A gait trainer's foot plate is anodised aluminium, 110 x 210 mm, with 35 mm corner radii at the heel and 10 mm at the toes, and 20 mm wide slots through it. The user's shoe is strapped on top. In floor walking the underside is what touches the ground. Both faces need grip, so design one piece that serves either. It will be wiped with disinfectant, and a 100 kg user may stand on it with all his weight. In the swing the sole passes only about 20 mm over the floor, so thickness matters. Nothing else is fixed to these two faces within that outline. Outside it, a 44 mm wide arm runs outward from the plate to the fork of the machine's ankle joint. Four M5 x 18 button-head screws hold the fork from below: their heads stand 2.75 mm under the plate, and the outer two sit 5.3 mm from the arm's end. Four a machine, 400 a year.

Grip on two flat faces needs only a flat sheet. The tread is cut from 3 mm rubber and glued on. Cutting with a knife edge needs no mould, and the outline is symmetrical, so the same piece fits top and bottom, left and right.

It follows the plate's outline 2 mm inside the edge: 106 × 206 mm, with 33 mm corners at the heel and 8 mm at the toes. The set-back keeps the rubber's edge from being caught and peeled.

There are no holes, so it covers the plate's slots and wipes clean in one pass. Spread over the sheet, 1000 N gives 0.05 MPa, which hardly squeezes it. Wear on the floor side is what will end its life, and the sheet can then be replaced. With the steel screw heads standing out under the arm, that would come far too soon: 3 mm of rubber holds them only 0.25 mm off the floor, and once they touch it the foot can slip. The plate's designer is therefore asked to counterbore the four screw holes 10 mm wide and 3 mm deep, for M5 x 16 screws, and to make the arm 3 mm longer, since the outer two would otherwise leave a wall of 0.3 mm. The heads then lie 0.25 mm inside the plate, and all 3 mm of rubber can wear away before metal meets the floor. The tread is to be glued only to plates with these counterbores.

The model, in CadQuery:

```python
"""Foot tread."""

import cadquery as cq

SOLE_W = 110
SOLE_IN = 105
SOLE_TOE = 126
SOLE_HEEL = 84
HEEL_R = 35
TOE_R = 10
TREAD_T = 3
TREAD_INSET = 2


def sole_plan(inset=0):
    """x runs outward and y rearward from under the machine's ankle joint, 105 outside the plate's middle."""
    return (
        cq.Sketch()
        .push([(-SOLE_IN, (SOLE_HEEL - SOLE_TOE) / 2)])
        .rect(SOLE_W - 2 * inset, SOLE_HEEL + SOLE_TOE - 2 * inset)
        .reset()
        .vertices(">Y")
        .fillet(HEEL_R - inset)
        .reset()
        .vertices("<Y")
        .fillet(TOE_R - inset)
        .reset()
    )


tread = (
    cq.Workplane("XY")
    .placeSketch(sole_plan(TREAD_INSET))
    .extrude(TREAD_T / 2, both=True)
)

result = tread
```
